Between the shut-off valve and the regulator of a panel gas line is a joint that lets the regulator be taken off, and this captive nut is its male half: it pushes the valve-side gland against a metal gasket that must hold at 45 bar. From that gland's sealing plane, its 18.8 mm head ends 4.8 mm behind on a 15.2 mm neck, and the gland is welded to the valve 32.5 mm behind, with the nut already on it and 6.5 mm of tube kept free for the welding head. The female nut, 7/8-14 UNF with a silver plated thread, reaches 13.5 mm behind the plane when tight; both nuts are turned with spanners from above, the axis is 16 mm over the mounting plate, and 1,200 are needed a year, for indoor use.

The weld limits the length. Pushed up against the gland's head, the nut ends 25.8 mm behind the sealing plane and leaves 6.7 mm of tube free, just over the 6.5 mm that the welding head needs.

Its front face bears on the back of the gland's head, and its 15.5 mm bore slides on the neck with 0.15 mm all round. The thread runs from there for 11.2 mm, past the female nut's mouth, so about four full turns engage after the chamfers. A 3 mm relief, 19.8 mm across, lets the threading tool run out and still leaves a 2.15 mm wall.

The hexagon begins 19 mm behind the plane, 5.5 mm clear of the female nut. The two therefore cannot meet before the gasket is squeezed. It is 23.8 mm across flats, and its corners pass 2.3 mm above the plate.

The nut is turned, threaded and milled from 316. It needs no plating, because the female thread carries the silver.

The part in FreeCAD (millimetres):

```python
"""Male nut."""

import math
import FreeCAD as App
import Part
from FreeCAD import Vector

HALF = dict(thread=22.23, pitch=1.814, core=20.5, head=18.8, back_bore=15.5,
            male_af=23.8, male_l=21, hex_from=19)
HEAD_L = 4.8


def disc(d, z0, z1):
    return Part.makeCylinder(d / 2, z1 - z0, Vector(0, 0, z0))


def rim(piece, d, z):
    """The round edge of diameter d at height z."""
    circles = [e for e in piece.Edges if isinstance(e.Curve, Part.Circle)]
    return [e for e in circles
            if abs(2 * e.Curve.Radius - d) < 0.01 and (e.Curve.Center - Vector(0, 0, z)).Length < 0.01]


def hexagon(af, z0, z1):
    """A spanner hexagon, its corners chamfered at 20 degrees."""
    face, corners = af - 0.4, af / math.cos(math.radians(30)) + 0.1
    drop = (corners - face) / 2 * math.tan(math.radians(20))
    radius = af / 2 / math.cos(math.radians(30))
    points = [Vector(radius * math.cos(math.radians(60 * i)), radius * math.sin(math.radians(60 * i)), z0)
              for i in range(6)]
    prism = Part.Face(Part.makePolygon(points + points[:1])).extrude(Vector(0, 0, z1 - z0))
    blank = disc(corners, z0 + drop, z1 - drop).multiFuse([
        Part.makeCone(face / 2, corners / 2, drop, Vector(0, 0, z0)),
        Part.makeCone(corners / 2, face / 2, drop, Vector(0, 0, z1 - drop)),
    ])
    return prism.common(blank).removeSplitter()


size = HALF

d, pitch, hex_from, end = size["thread"], size["pitch"], size["hex_from"], HEAD_L + size["male_l"]
nut = hexagon(size["male_af"], hex_from, end)
relief = disc(size["core"] - 0.7, HEAD_L + pitch, hex_from)  # thread relief
thread = disc(d, HEAD_L, hex_from - 3)
thread = thread.makeChamfer(min(1.1, (d - size["head"]) / 2), rim(thread, d, HEAD_L))
nut = nut.multiFuse([relief, thread])
nut = nut.cut(disc(size["back_bore"], HEAD_L, end))

result = nut.removeSplitter()
Part.show(result)
```
